We need a cover for the back of the rover's shoulder and wheel drives, one design for both, 16 a year. Datum is the outer face of the drive's end shield, on its axis.

- The end shield is 139.5 mm across, with six M5 screws on a 128 mm circle.
- Brake and encoders stand 33 mm high and 93.5 mm across.
- Motor leads come up at 50.5 mm radius through a 6.5 mm hole, midway between two screws. They end in an M20 x 1 socket with a 24 mm flange, which must face sideways there. Its inner plug reaches 8 mm in from the flange.
- In a shoulder, a turning 20 mm cable tube leaves along the axis, in a plain bush 23 mm outside and 15 mm long. In a wheel drive a vent plug takes the bush's place.
- The wheel drive leaves 59 mm of depth.

It works in vacuum and dust, from -170 °C.

Everything but the socket is round about one axis, so I turn the cover from 6061 bar, then mill the socket's flat and drill the holes.

The socket sets the diameter. With its flange seated 58 mm from the axis, its inner plug ends at 50 mm radius, 3 mm clear of the brake. A 3 mm wall behind that seat leaves 110 mm inside, so the lead hole, which reaches 53.75 mm radius, stays open. The M20 x 1 hole sits 24 mm up, in line with the leads.

On a plain round wall, 116 mm outside, the socket's flange would touch along one line and stand 1.3 mm off at its sides, which lets dust in as far as the thread. So the body is 118.6 mm outside, with a flat milled round the hole, 58 mm from the axis and 25 mm high. The flat comes out 24.7 mm wide, enough for the 24 mm flange, and the M5 screws' 8.5 mm heads still clear the body by 0.4 mm.

The body is 42 mm high, which leaves 6 mm over the encoders for wires. The bush needs 15 mm of bore, but the end wall is only 3 mm thick, so a 30 mm boss adds 12 mm. That makes 54 mm in all, inside the 59 mm allowed. The same 23 mm bore takes the vent plug.

A 5 mm flange carries six 5.5 mm holes for the end shield's screws.

The model, in CadQuery:

```python
"""Drive cover."""

import cadquery as cq

CLEAR = {3: 3.4, 4: 4.5, 5: 5.5, 6: 6.6, 8: 9, 10: 11}
LEAD_IN = 0.5
SHIELD_D = 140
SHIELD_PCD = 128
SOCKET_D = 20
BUSH_D = 23
COVER_D = 118.6
COVER_H = 42
COVER_FLANGE = 5
COVER_WALL = 3
COVER_BOSS = 12
BOSS_D = 30
COVER_CHAMFER = 1
SOCKET_AT = 24
SOCKET_SEAT, SOCKET_FLAT = 58, 25  # the flat's distance from the axis, and its height

inside, top = 2 * (SOCKET_SEAT - COVER_WALL), COVER_H + COVER_BOSS
ceiling = COVER_H - COVER_WALL
inside_r, flange_r, cover_r = inside / 2, (SHIELD_D - 0.5) / 2, COVER_D / 2
boss_r, bush_r = BOSS_D / 2, BUSH_D / 2

# half section (radius, z), with the lead-ins drawn in
profile = [
    (inside_r, LEAD_IN),
    (inside_r + LEAD_IN, 0),
    (flange_r - LEAD_IN, 0),
    (flange_r, LEAD_IN),
    (flange_r, COVER_FLANGE - LEAD_IN),
    (flange_r - LEAD_IN, COVER_FLANGE),
    (cover_r, COVER_FLANGE),
    (cover_r, COVER_H - COVER_CHAMFER),
    (cover_r - COVER_CHAMFER, COVER_H),
    (boss_r, COVER_H),
    (boss_r, top - LEAD_IN),
    (boss_r - LEAD_IN, top),
    (bush_r + LEAD_IN, top),
    (bush_r, top - LEAD_IN),
    (bush_r, ceiling + LEAD_IN),
    (bush_r + LEAD_IN, ceiling),
    (inside_r, ceiling),
]
cover = cq.Workplane("XZ").polyline(profile).close().revolve(360, (0, 0, 0), (0, 1, 0))

# flange screw holes
screws = (
    cq.Workplane("XY")
    .polarArray(SHIELD_PCD / 2, 0, 360, 6)
    .circle(CLEAR[5] / 2)
    .extrude(COVER_FLANGE)
)

# seat of the socket's flange
seat = (
    cq.Workplane("XZ", origin=(0, -SOCKET_SEAT, SOCKET_AT))
    .rect(SOCKET_FLAT, SOCKET_FLAT)
    .extrude(COVER_D - SOCKET_SEAT)
)

# socket hole, through the near wall only
socket_start = inside_r - 2
socket = (
    cq.Workplane("XZ", origin=(0, -socket_start, SOCKET_AT))
    .circle(SOCKET_D / 2)
    .extrude(COVER_D - socket_start)
)

result = cover.cut(screws).cut(seat).cut(socket)
```
